A palm-sized aircraft's motor turns its propeller directly at 55,000 rpm, and this part is its axle.

Heights are from the stop face for a retaining collar:
- Below 0: a collar with a 0.785 mm bore, 0.5 mm long, sits against the stop.
- 0 to 0.1 mm and 6.75 to 6.85 mm: loose steel thrust washers with a 1.06 mm bore, with 0.05 mm of end play between each and its bush.
- 0.15 to 2.25 mm and 4.6 to 6.7 mm: bronze bushes with a 1.03 mm bore.
- 6.85 to 8.45 mm: the rotor's cap, bore 0.985 mm, which turns with this part.
- 8.45 to 12.35 mm: a nylon propeller hub, bore 0.97 mm, which turns with this part and is replaceable. It must not creep upward.

The load is 2 N mm of torque, 0.25 N of lift and a side pull of up to 0.64 N at the propeller's mid-height, when a fall jolts the rotor. The air may be damp. 80,000 a year are needed.

A plain bush wants a hard, smooth journal, and damp air rules out plain steel. I use 420 stainless wire, cut to length, hardened and then ground centreless.

One diameter of 1.0 mm serves bushes, cap and propeller, with 0.03 mm of running play in the bushes. The side pull acts 3.7 mm above the upper bush: 0.64 x 3.7 / 0.098 mm³ gives 24 MPa, which is small for this steel.

The lowest 0.65 mm is ground to 0.8 mm. This forms a square shoulder, so the collar stops at a fixed height whatever the press force. The same shoulder gives the assembly ram a reference that does not depend on the cut length.

A ring 1.2 mm wide and 0.04 mm deep lies within the propeller's hub. The nylon relaxes into it and resists creeping off. Chamfers at both ends start the presses. The total length is 13 mm.

The model, in FreeCAD:

```python
"""Motor shaft. z = 0 is its lower end, so the stop face for the collar is at z = 0.65.
SHAFT_Z and SHOULDER_Z alone count from the upper face of the lower bush's flange, 0.45 above the stop face."""

import FreeCAD as App
import Part
from FreeCAD import Vector

LEAD_IN = 0.1
SHAFT_D, SHAFT_L, SHAFT_Z, SHAFT_CHAMFER, SHAFT_END_D = 1, 13, -1.1, 0.15, 0.8
GROOVE_Z, GROOVE_W, GROOVE_DEPTH = 10.6, 1.2, 0.04      # a shallow ring on the shaft that the propeller's hub settles into
BUSH_FLANGE_T = 0.3
WASHER_T = 0.1
END_PLAY = 0.05
SHOULDER_Z = -BUSH_FLANGE_T - END_PLAY - WASHER_T       # the collar is pressed home against the shaft's shoulder


def shaft_profile():
    """Radius and height along the shaft: the step for the collar, a chamfer at each end, and the ring with its sloping flanks."""
    r, end, c, flank, shoulder = SHAFT_D / 2, SHAFT_END_D / 2, SHAFT_CHAMFER, 2 * GROOVE_DEPTH, SHOULDER_Z - SHAFT_Z
    ring = [(r, GROOVE_Z), (r - GROOVE_DEPTH, GROOVE_Z + flank), (r - GROOVE_DEPTH, GROOVE_Z + GROOVE_W - flank), (r, GROOVE_Z + GROOVE_W)]
    return [(end - LEAD_IN, 0), (end, c), (end, shoulder), (r, shoulder), *ring, (r, SHAFT_L - c), (r - c, SHAFT_L)]


points = [Vector(x, 0, z) for x, z in [(0, 0), *shaft_profile(), (0, SHAFT_L), (0, 0)]]
profile = Part.Face(Part.makePolygon(points))
shaft = profile.revolve(Vector(0, 0, 0), Vector(0, 0, 1), 360)

result = shaft
Part.show(result)
```
